Beside a palletizer, a rail near the floor tells the truck driver where the pallet stops. It also carries a safety scanner's lead out to its far end.

Datum: the middle of the rail's length and height, on the face towards the pallet. x points away from the pallet.
- One end is welded to a steel fork, 100 mm high, whose back spans x = −19 to 79. The other end is welded to a scanner cradle of the same height, spanning x = −10 to 116. The two are 855 mm apart.
- A plastic stop strip lies on the pallet face. M8 bolts hold it from behind, at ±127 and ±381 mm along the rail and 26 mm above the middle.
- The scanner's lead is 4.5 mm thick and needs shelter from pallets and shoes, with ties about every 200 mm.
- A pallet may push with 500 N anywhere. Take the fork end as fixed.
- 200 a year, in a conspicuous colour.

The rail needs a flat face for the strip, a sheltered side for the lead and stiffness against a sideways push. A channel open away from the pallet gives all three. It is laser-cut and folded twice from S235.

It is 100 mm high to meet fork and cradle. The flanges are 42 mm deep, so both ends land fully on their neighbours. With 5 mm sheet the section modulus for a sideways push is about 4,480 mm³. At the far end, 500 N × 855 mm gives 95 MPa and bends the rail by 3.6 mm. It springs back.

Four 9 mm holes in the web take the strip's bolts. Their heads lie inside the channel, out of the pallet's way. The lead runs under the top flange, where four 5 mm holes, 200 mm apart, take cable ties round the flange's edge. The part is symmetrical about its middle, so one piece serves both sides of the machine. It is painted yellow.

CAD program (build123d, mm):

```python
"""Pallet guide."""

from build123d import *

GUIDE_Z = 74
GUIDE_LONG = 855
GUIDE_HIGH = 100
GUIDE_FLANGE = 42
GUIDE_T = 5
STRIP_HIGH = 40
STRIP_SCREW_Y = (-381, -127, 127, 381)
STRIP_Z = GUIDE_Z + (GUIDE_HIGH - STRIP_HIGH) / 2
LEAD_TIE_X = 30
LEAD_TIE_Y = (-300, -100, 100, 300)
DOWN = (Align.CENTER, Align.CENTER, Align.MAX)
CLEARANCE = {3: 3.4, 4: 4.5, 5: 5.5, 6: 6.6, 8: 9, 10: 11, 12: 13.5}


def frame(origin, z, x=None):
    """A place with its z, and its x if that matters."""
    return Location(Plane(origin, x_dir=x, z_dir=z))


def outline(points, plane=Plane.XZ):
    """A closed sketch through points; a third number rounds that corner."""
    with BuildSketch() as sketch:
        Polygon(*[p[:2] for p in points], align=None)
        for p in points:
            if len(p) > 2:
                fillet(sketch.vertices().sort_by_distance((p[0], p[1], 0))[0], p[2])
    return plane * sketch.sketch


def bent_strip(points, t, plane, inner_r=None):
    """The section of a sheet of thickness t, whose middle runs through points, with a bend at each corner."""
    inner_r = inner_r or t
    path = [Vector(*p) for p in points]
    ways = [(b - a).normalized() for a, b in zip(path, path[1:])]
    sides = []
    for side in (1, -1):
        row = []
        for k, p in enumerate(path):
            a, b = ways[max(k - 1, 0)], ways[min(k, len(ways) - 1)]
            q = p + Vector(-a.Y - b.Y, a.X + b.X) * (side * t / 2 / (1 + a.dot(b)))
            row.append((q.X, q.Y) if k in (0, len(ways)) else (q.X, q.Y, inner_r + t * (a.cross(b).Z * side < 0)))
        sides += row[::side]
    return outline(sides, plane)


def holes(places, d, deep):
    """Holes that start at the places and run against their z."""
    with Locations(*places):
        Cylinder(d / 2, deep, align=DOWN, mode=Mode.SUBTRACT)


def strip_screws(x):
    return [frame((x, y, STRIP_Z - GUIDE_Z - 4), (1, 0, 0)) for y in STRIP_SCREW_Y]


half, mid = (GUIDE_HIGH - GUIDE_T) / 2, GUIDE_T / 2
with BuildPart() as channel:
    extrude(bent_strip([(GUIDE_FLANGE, -half), (mid, -half), (mid, half), (GUIDE_FLANGE, half)], GUIDE_T, Plane.XZ), GUIDE_LONG / 2, both=True)
    holes(strip_screws(GUIDE_T), CLEARANCE[8], GUIDE_T)
    holes([Pos(LEAD_TIE_X, y, GUIDE_HIGH / 2) for y in LEAD_TIE_Y], 5, GUIDE_T)

result = channel.part
```
